So that nobody loses the filler cap in a field, it hangs on a rubber tether. Please design what ties the tether to the tank's neck.

All heights are from the neck's foot. The neck has a plain band, 107.9 mm across, from 2.5 to 9.0 mm, with a bead of 109.7 mm above it. The closed cap comes down to 11 mm and is 116 mm across. The tether ends in an eye 13 mm wide and 8.6 mm thick, which takes an M3 screw; its hole lies 65 mm from the neck's axis and 6 mm up. The load is a cap swinging on its tether and the odd tug by hand. Nothing may be screwed into the neck, and the piece must come off to change the tether. It will be splashed with undiluted pesticide. 3,000 a year.

The bead already gives something to hang on to, so a ring under it needs no hole in the neck. It is 6.25 mm high in a 6.5 mm band, which leaves 0.25 mm of play, and its wall narrows from 2.6 mm at the foot to 2.3 mm at the top.

To pass the bead the ring has to grow by 1.8 mm in diameter, or 5.7 mm in length. A 2 mm slit lets it open that far by bending instead of stretching. Polypropylene takes the bending and the chemicals.

Beside the slit stand two lugs, 13.2 mm apart, with the tether's eye between them. One M3 screw through lugs and eye then does two jobs: it holds the tether and keeps the ring shut. The lugs end at 10.5 mm, 0.5 mm under the closed cap. Their holes are drilled in line after moulding, so the mould needs no slides.

The model, in build123d:

```python
"""Neck ring. A slit ring that snaps under the neck's bead; the screw that shuts it anchors the cap's tether."""

import math
from build123d import *

DRAFT = 0.6
NECK_D = 108
NECK_ROOT = 2.5
RING_TOP = 8.75
CAP_FROM = 11
TETHER_PIN, TETHER_W = (-65, 6), 13
X = Vector(1, 0, 0)
Z = Vector(0, 0, 1)
CUT = Mode.SUBTRACT


def outline(points, radius=0):
    """A face through corners (x, y) or (x, y, radius)."""
    corners, ends = [Vector(p[0], p[1]) for p in points], []
    for k, (c, p) in enumerate(zip(corners, points)):
        r = p[2] if len(p) > 2 else radius
        a, b = (corners[k - 1] - c).normalized(), (corners[(k + 1) % len(corners)] - c).normalized()
        half = math.radians(a.get_angle(b)) / 2
        ends.append((c + a * (r / math.tan(half)), c + (a + b).normalized() * (r / math.sin(half) - r), c + b * (r / math.tan(half))) if r else (c,))
    edges = []
    for last, this in zip(ends[-1:] + ends, ends):
        if (last[-1] - this[0]).length > 1e-6:
            edges.append(Edge.make_line(last[-1], this[0]))
        if len(this) > 1:
            edges.append(Edge.make_three_point_arc(*this))
    face = Face(Wire(edges))
    return face if face.normal_at().Z > 0 else -face


def oblong(x0, x1, y0, y1, radius=0):
    return outline(((x0, y0), (x1, y0), (x1, y1), (x0, y1)), radius)


def prism(plane, face, depth, draft=0):
    """An extrusion whose walls lean in by the draft, or out if that is negative."""
    way = plane.z_dir * math.copysign(1, depth)
    solid = Solid.extrude(plane * face, way * abs(depth))
    if draft:
        walls = [f for f in solid.faces() if abs(f.normal_at().dot(way)) < 0.01]
        solid = solid.draft(walls, Plane(plane.origin, z_dir=way), draft)
    return solid


def rod(at, along, d, length, draft=0):
    plane = Plane(Vector(at), z_dir=Vector(along))
    if draft:
        return Solid.make_cone(d / 2, d / 2 - length * math.tan(math.radians(draft)), length, plane)
    return Solid.make_cylinder(d / 2, length, plane)


def spun(points, at=(0, 0, 0), along=Z):
    """A body of revolution through corners (radius, height)."""
    return Plane(Vector(at), z_dir=Vector(along)) * Solid.revolve(Plane.XZ * outline(points), 360, Axis.Z)


def pad(plane, face, depth, draft=0, both=False, mode=Mode.ADD):
    solid = prism(plane, face, depth, draft)
    add(solid.fuse(prism(plane, face, -depth, draft)) if both else solid, mode=mode)


def pocket(plane, face, depth, draft=0, both=False):
    pad(plane, face, depth, draft, both, CUT)


def boss(places, along, d, length, draft=0, mode=Mode.ADD):
    add([rod(at, along, d, length, draft) for at in places], mode=mode)


def bore(places, along, d, depth, draft=0):
    boss(places, along, d, depth, draft, CUT)


def turned(points, at=(0, 0, 0), along=Z, mode=Mode.ADD):
    add(spun(points, at, along), mode=mode)


def level(z):
    return Plane.XY.offset(z)


machined = True

y, z = TETHER_PIN
with BuildPart() as ring:
    turned(((NECK_D / 2 - 0.04, NECK_ROOT), (NECK_D / 2 + 2.6, NECK_ROOT), (NECK_D / 2 + 2.4, RING_TOP), (NECK_D / 2 + 0.08, RING_TOP)))
    for s in (1, -1):
        pad(level(NECK_ROOT), oblong(s * (TETHER_W / 2 + 0.1), s * (TETHER_W / 2 + 3.1), y - 4.5, -NECK_D / 2 - 0.5), CAP_FROM - 0.5 - NECK_ROOT, DRAFT)
    pocket(level(0), oblong(-1, 1, y, 0), CAP_FROM, -1)
    if machined:
        bore([(-12, y, z)], X, 3.2, 24)

result = ring.part
```
